This plate is the underside of a small four-rotor aircraft. Four arms lie on it and are clamped down from above by a second 3 mm plate of the same aluminium, wider at the middle and without a centre hole. 20,000 a year, used outdoors.

Datum: centre of the craft, x towards the tail, mm.
- Arms run out at 50.7° to the x axis, 21 wide. M3 bolts pass at (±29.6, ±31.4) and (±24.5, ±15.25).
- Two posts with M3 threads stand at (-85, ±14).
- Two upright camera walls, 2 thick, have tabs 8 long and 3 high, centred at (-70.5, ±10.5). The camera holds the walls apart, so only their outer faces need locating.
- A capacitor, 16 in diameter and 25 long, lies along x at x = -41, held by a band 2.5 wide and 1 thick passing at y = ±8.5.
- Four screws with 5.7 heads at (±15.25, ±15.25), above the plate, must come out downwards.

Loads: 97 N down at the centre; each arm lifts with 40 N, 215 from the centre.

The arms' moment passes through this plate and the one above, so it is 3 mm aluminium 6061-T6. Two arms lift 136 mm behind the centre, which gives 2 × 40 × 136 = 10,880 N mm across the middle. The plate above is the stiffer there, so this one bends under at most half, 5,440 N mm, even if the plates slide on the arms. The 97 N, over the 49 mm between the inner bolts, adds 1,190 N mm. Beside the 16 mm centre hole 29 mm of width is left, so the stress is at most 152 MPa, against a yield of about 275 MPa.

The plate is flat and wanted 20,000 times a year, so it is stamped. Four lobes follow the arms out to 52 mm from the centre, past the outer bolts. They are narrower than the arms, to save weight. A 35 mm wide tongue runs forward to the posts and camera.

The wall slots are 2.5 mm wide, which gives the punch more body than a close 2.1 mm slot. Their outer flanks sit 0.05 mm from the walls, and their corners are relieved so that the tabs bear on flat ends. The post holes leave only 1.9 mm to the edge, so they are drilled after stamping. Holes of 6.5 mm let the four screws drop out.

CAD program (CadQuery, mm):

```python
"""Bottom plate."""

import math
import cadquery as cq

MOTOR_X, MOTOR_Y = 136, 166
ARM_ANGLE = math.degrees(math.atan2(MOTOR_Y, MOTOR_X))
CORNERS = {"front left": (-1, -1), "front right": (-1, 1), "rear right": (1, 1), "rear left": (1, -1)}
M3_CLEAR = 3.2
PLATE_T = 3
NOSE_POST = (-85, 14)
MID_POST = (24.5, 15.25)
STACK_PITCH = 30.5  # the standard flight stack square
STACK_HOLE = (STACK_PITCH / 2, STACK_PITCH / 2)
STACK_RELIEF_D = 6.5  # room for the stack screws' heads
ARM_BOLT_UV = (43, -3)
BAY_Y = 17.5
BOTTOM_LOBE = (22.5, 6.5, 52, 2.5, -9.5, 5)
LIP_TIP_X, LIP_CORNER_X = -90.5, -88  # the bottom plate's shallow point at the nose
PUNCH_W = 2.5  # the bottom plate's slots for the cheeks and the tie
CAMERA_W = 19  # the standard micro camera width
CHEEK_T = 2
CHEEK_X = -70.5
TAB_L = 8
TAB_PLAY = 0.1
CAPACITOR_D = 16
CAPACITOR_X = -41
TIE_T = 1
TIE_SLOT = (5, PUNCH_W)


def turned(x, y, degrees):
    a = math.radians(degrees)
    return x * math.cos(a) - y * math.sin(a), x * math.sin(a) + y * math.cos(a)


def from_arm(u, v):
    """A point of the rear right arm, in the craft's x and y."""
    return turned(u, v, ARM_ANGLE)


def pair(x, y):
    return [(x, -y), (x, y)]


def four(x, y):
    return [(sx * x, sy * y) for sx, sy in CORNERS.values()]


def outline(corners):
    """A polygon of corners (x, y, radius)."""
    points = [c[:2] for c in corners]
    shape = cq.Sketch().polygon(points + points[:1])
    for x, y, r in corners:
        if r:
            shape = shape.reset().vertices(cq.selectors.NearestToPointSelector((x, y, 0))).fillet(r)
    return shape.reset()


def both_sides(half):
    return half + [(x, -y, r) for x, y, r in reversed(half) if y]


def clamp_edge(lobe):
    """One side of the arm clamp, front to rear: the lobes over two arms and the waist between them."""
    waist_y, waist_v, reach, near_v, far_v, r = lobe
    waist_u = (waist_y - from_arm(0, waist_v)[1]) / from_arm(1, 0)[1]
    rear = [(*from_arm(waist_u, waist_v), 14), (*from_arm(reach, near_v), r), (*from_arm(reach, far_v), r)]
    return [(-x, y, r) for x, y, r in reversed(rear)] + rear


CLAMP_END_X = MID_POST[0] + 7
ARM_BOLT = from_arm(*ARM_BOLT_UV)
CHEEK_Y = (CAMERA_W + CHEEK_T) / 2
TIE_Y = (CAPACITOR_D + TIE_T) / 2


def tab_slot(width, r):
    """Its corners are relieved, so that the tab bears on flat ends."""
    x, y = (TAB_L + TAB_PLAY) / 2, width / 2
    return (
        cq.Workplane("XY")
        .moveTo(-x, -y)
        .threePointArc((-x + r, -y - r), (-x + 2 * r, -y))
        .lineTo(x - 2 * r, -y)
        .threePointArc((x - r, -y - r), (x, -y))
        .lineTo(x, y)
        .threePointArc((x - r, y + r), (x - 2 * r, y))
        .lineTo(-x + 2 * r, y)
        .threePointArc((-x + r, y + r), (-x, y))
        .close()
        .extrude(PLATE_T)
    )


edge = [(LIP_TIP_X, 0, 5), (LIP_CORNER_X, BAY_Y, 3), (-CLAMP_END_X, BAY_Y, 4), *clamp_edge(BOTTOM_LOBE), (CLAMP_END_X, BAY_Y, 10), (CLAMP_END_X - 2, 0, 30)]
plate = (
    cq.Workplane("XY")
    .placeSketch(outline(both_sides(edge)))
    .extrude(PLATE_T)
    .pushPoints(pair(*NOSE_POST) + four(*MID_POST) + four(*ARM_BOLT))
    .circle(M3_CLEAR / 2)
    .cutBlind(PLATE_T)
    .pushPoints(four(*STACK_HOLE))
    .circle(STACK_RELIEF_D / 2)
    .cutBlind(PLATE_T)
)

# the outer flanks locate the cheeks, which the camera holds apart
for x, y in pair(CHEEK_X, CHEEK_Y + (CHEEK_T + TAB_PLAY - PUNCH_W) / 2):
    plate = plate.cut(tab_slot(PUNCH_W, PUNCH_W / 2).translate((x, y, 0)))

plate = (
    plate.pushPoints(pair(CAPACITOR_X, TIE_Y))
    .slot2D(*TIE_SLOT)
    .cutBlind(PLATE_T)
    .pushPoints([(CHEEK_X, 0)])
    .slot2D(22, 9)  # lightening slot
    .cutBlind(PLATE_T)
    .pushPoints([(CAPACITOR_X, 0)])
    .slot2D(20, 4)  # lightening slot
    .cutBlind(PLATE_T)
    .cut(cq.Workplane("XY").rect(16, 16).extrude(PLATE_T).edges("|Z").fillet(4))  # lightening hole
)

result = plate
```
